- Upper rear skin of a driverless vehicle, with controls and sensors in it.
- Datum: floor level, mid-width, outer face; x (to the right, seen from outside) and height in mm.
- Corner skins end at x = ±490. Posts take M6 screws at x = ±474, heights 280 and 394.
- The deck's edge rests on it at height 450. The deck is 3 mm steel and reaches to x = ±328. Its next bearer, a bar 10 mm thick, starts 115 mm behind the face and ends at x = ±240.
- Scanner beams pass below height 250. A lower skirt's upright edge comes up to 250, with its far side 86.9 behind the face, and must be covered.
- Camera 88 x 24, round-ended, at 0/419, fixings 54 either side. M18 sensor at 202/419.
- Isolator recess 112 x 76 at -150/330, fixings 68 either side. Button with 22 mm neck at 150/330.
- The frame stands 102 mm behind the face between x = ±251. Beyond that, a frame plate at heights 385 to 398 comes to 10 mm behind it.
- Knocks, hand pressure, and a foot on the deck's edge. Annual need: 60.

Three surfaces are wanted: a ledge for the deck, a face for the devices, and a roof over the beams. Two bends in one sheet give all three. The ledge is 45 mm deep, the face 200 mm high and the roof 86.9 mm deep, which just covers the skirt's edge, so the two can be stitch-welded there.

I use 1.9 mm DC01 with 2 mm inside radii. The flanges along both long edges keep the 970 mm face from flexing under a hand. It leaves 5 mm to each corner skin.

A foot puts some 1000 N on the deck's edge. The bearer gives under it, and the deck's corners reach 88 mm past the bearer's ends, so there the ledge may get the whole foot on its free edge. With 200 mm of its length at work, that bends it to 6 x 1000 x 41 / (200 x 1.9²) = 341 MPa. DC01 is only sure to bear 140 MPa before it yields, so the ledge as drawn doesn't hold. The sheet must change to S355MC, which bears 355 MPa and takes the same bends.

All openings are laser-cut in the flat. The camera's is 88.6 x 24.6 mm, the sensor's 18.3 mm and the button's 22.3 mm. Studs for camera and recess go into 4 mm holes, so no screw heads show there. The four post screws pass 7 mm holes, to allow for a welded frame. Powder coating comes after welding.

The part in CadQuery (millimetres):

```python
"""Rear panel."""

import cadquery as cq

SKIN = 1.9
BEND = 2
CLEAR = {3: 3.4, 4: 4.5, 5: 5.5, 6: 6.6, 8: 9, 10: 11, 12: 13.5, 16: 17.5}
BODY_X = 940
DECK_Z = 450
PANEL_LIP = 45
GROOVE_Z1 = 250
GROOVE_DEPTH = 85
CORNER_LEG = 450
LONG_GAP = 5
SEAM_X = BODY_X - CORNER_LEG
SEAM_SCREW, SEAM_ZS = 16, (95, 280, 394)
SONAR_MID = 202
SONAR_D = 18
CAMERA, CAMERA_Z, CAMERA_STUDS = (88, 24), 419, 54
WELL = (112, 76)
WELL_STUDS = 68
PANEL_HOLE = 22  # IEC 60947 control devices
RESET_AT = (150, 330)  # in the rear panel
ISOLATOR_AT = (-150, 330)


def both(half, middle=0):
    return (middle - half, middle + half)


def cut_out(panel, at, size, radius=2):
    opening = (
        cq.Workplane("XZ")
        .center(*at)
        .rect(*size)
        .extrude(-SKIN)
        .edges("|Y")
        .fillet(radius)
    )
    return panel.cut(opening)


def pierce(panel, points, d):
    return panel.cut(cq.Workplane("XZ").pushPoints(points).circle(d / 2).extrude(-SKIN))


def well_opening(panel, at):
    panel = cut_out(panel, at, WELL, 4)
    return pierce(panel, [(x, at[1]) for x in both(WELL_STUDS, at[0])], 4)


def middle_panel(seam, gap):
    """The upper panel between two corner skins, with the roof over the scanner beams."""
    panel = (
        cq.Workplane("YZ")
        .polyline([
            (PANEL_LIP, DECK_Z),
            (0, DECK_Z),
            (0, GROOVE_Z1),
            (GROOVE_DEPTH + SKIN, GROOVE_Z1),
            (GROOVE_DEPTH + SKIN, GROOVE_Z1 + SKIN),
            (SKIN, GROOVE_Z1 + SKIN),
            (SKIN, DECK_Z - SKIN),
            (PANEL_LIP, DECK_Z - SKIN),
        ])
        .close()
        .extrude(seam - gap, both=True)
    )
    panel = panel.edges("|X").filter(lambda e: abs(e.Center().y - SKIN) < 0.01).fillet(BEND)
    panel = panel.edges("|X").filter(lambda e: abs(e.Center().y) < 0.01).fillet(BEND + SKIN)

    screws = [(x, z) for x in both(seam - SEAM_SCREW) for z in SEAM_ZS[1:]]
    panel = pierce(panel, screws, CLEAR[6] + 0.4)
    panel = cut_out(panel, (0, CAMERA_Z), (CAMERA[0] + 0.6, CAMERA[1] + 0.6), CAMERA[1] / 2)
    panel = pierce(panel, [(x, CAMERA_Z) for x in both(CAMERA_STUDS)], 4)
    return pierce(panel, [(SONAR_MID, CAMERA_Z)], SONAR_D + 0.3)


panel = middle_panel(SEAM_X, LONG_GAP)
panel = well_opening(panel, ISOLATOR_AT)
panel = pierce(panel, [RESET_AT], PANEL_HOLE + 0.3)

result = panel
```
